Please design the side of a light toy truck that children push together without glue. Two sides carry the whole truck, which weighs about 1 N. We need 40,000 a year, with a camouflage print, for indoor use.

Positions are from the nose, then up from the table, in mm:
- Two turning 2 mm axles: (42, 18) and (166, 18).
- Two 2 mm pins that must not turn: the launcher hinge at (180, 71) and the lifting cylinder's pivot at (169.5, 42.5). Each normally carries under 1 N, but a shot briefly kicks the hinge back with up to 6 N, shared by both sides. If a child holds the launcher down and pushes the pump hard, the cylinder loads each pin with about 10 N, shared likewise.
- Cross boards 2.5 thick, each with tabs 11 wide. Floor: (58, 34.5) and (153, 34.5), level. Roof: (40, 67.5), level. Windscreen: (15, 57.5), rising rearwards at 46 degrees. Front: (5, 36.5), upright.

The sides ship flat.

A flat, printed, lightly loaded piece suits 2.5 mm paper-faced foam board, die cut after printing. The bed wall runs from 24 to 73 mm above the table.

Two interfaces fall at or outside that outline. The axles lie 6 mm below the sill, so trapezoid lugs reach down to 13 mm and leave nearly 4 mm of board under each hole. The lugs are 24 mm wide at the root. The hinge lies only 2 mm under the top edge, so an ear of 7 mm radius surrounds it.

Axle holes are 2.3 mm and let the wire turn. The hinge and pivot holes are 1.6 mm and grip theirs. At the hinge, 3 N on 5 mm² is 0.6 MPa, to be tested. With the launcher held down, hinge and pivot each press on a side with 5 N, or 1 MPa, and the test must cover that too. The slots are 11 by 2.1 mm, so the 2.5 mm tabs are squeezed and hold without glue. Outline corners are rounded to 2 mm. A notch behind the cab shapes the top edge.

CAD program (CadQuery, mm):

```python
"""Side panel."""

import math

import cadquery as cq

BOARD = 2.5
TAB = 11
PINCH = 0.4  # slots are this much narrower than the board, and fixed pin holes than the wire
CORNER, NIB = 2, 0.5  # radius of outline corners, and a margin that leaves the ear's rearmost point out of the rounding
WIRE = 2  # axles and pins
RUN_HOLE = 2.3
GRIP_HOLE = WIRE - PINCH
LENGTH = 184
SILL, BONNET, NOTCH, TOP = 24, 50.5, 58, 73
SCREEN_TOP, CAB_REAR, NOTCH_FRONT, NOTCH_REAR, BED_FRONT = 23, 62, 66.5, 74, 78.5
HINGE, EAR_R = (180, 71), 7
PIVOT = (169.5, 42.5)
AXLES = (42, 166)
CARRIER_WIDE, CARRIER_DEEP, CARRIER_SLOPE = 24, 11, 63
FRONT_AT, SCREEN_AT, SCREEN_SLOPE = (5, 36.5), (15, 57.5), 46
ROOF_AT = (40, 67.5)
FLOOR_AT, FLOOR_PITCH = (105.5, 34.5), 95
WHEEL_R = 18

panel = (
    cq.Workplane("XY")
    .polyline([(0, SILL), (LENGTH, SILL), (LENGTH, TOP), (BED_FRONT, TOP), (NOTCH_REAR, NOTCH), (NOTCH_FRONT, NOTCH), (CAB_REAR, TOP), (SCREEN_TOP, TOP), (0, BONNET)])
    .close()
    .extrude(BOARD / 2, both=True)
)

top_half = CARRIER_WIDE / 2
bottom_half = top_half - CARRIER_DEEP / math.tan(math.radians(CARRIER_SLOPE))
for y in AXLES:
    carrier = (
        cq.Workplane("XY")
        .polyline([(y - top_half, SILL), (y - bottom_half, SILL - CARRIER_DEEP), (y + bottom_half, SILL - CARRIER_DEEP), (y + top_half, SILL)])
        .close()
        .extrude(BOARD / 2, both=True)
    )
    panel = panel.union(carrier)

ear = cq.Workplane("XY").center(*HINGE).circle(EAR_R).extrude(BOARD / 2, both=True)
panel = (
    panel.union(ear)
    .edges("|Z")
    .filter(lambda e: e.Center().x < HINGE[0] + EAR_R - NIB)
    .fillet(CORNER)
)

floor_tabs = [(FLOOR_AT[0] + side * FLOOR_PITCH / 2, FLOOR_AT[1]) for side in (-1, 1)]
tabs = [(FRONT_AT, 90), (SCREEN_AT, SCREEN_SLOPE), (ROOF_AT, 0)] + [(at, 0) for at in floor_tabs]
for (x, y), angle in tabs:
    slot = (
        cq.Workplane("XY")
        .box(TAB, BOARD - PINCH, 2 * BOARD)
        .rotate((0, 0, 0), (0, 0, 1), angle)
        .translate((x, y, 0))
    )
    panel = panel.cut(slot)

run_holes = (
    cq.Workplane("XY")
    .pushPoints([(y, WHEEL_R) for y in AXLES])
    .circle(RUN_HOLE / 2)
    .extrude(BOARD, both=True)
)
grip_holes = (
    cq.Workplane("XY")
    .pushPoints([HINGE, PIVOT])
    .circle(GRIP_HOLE / 2)
    .extrude(BOARD, both=True)
)

result = panel.cut(run_holes).cut(grip_holes)
```
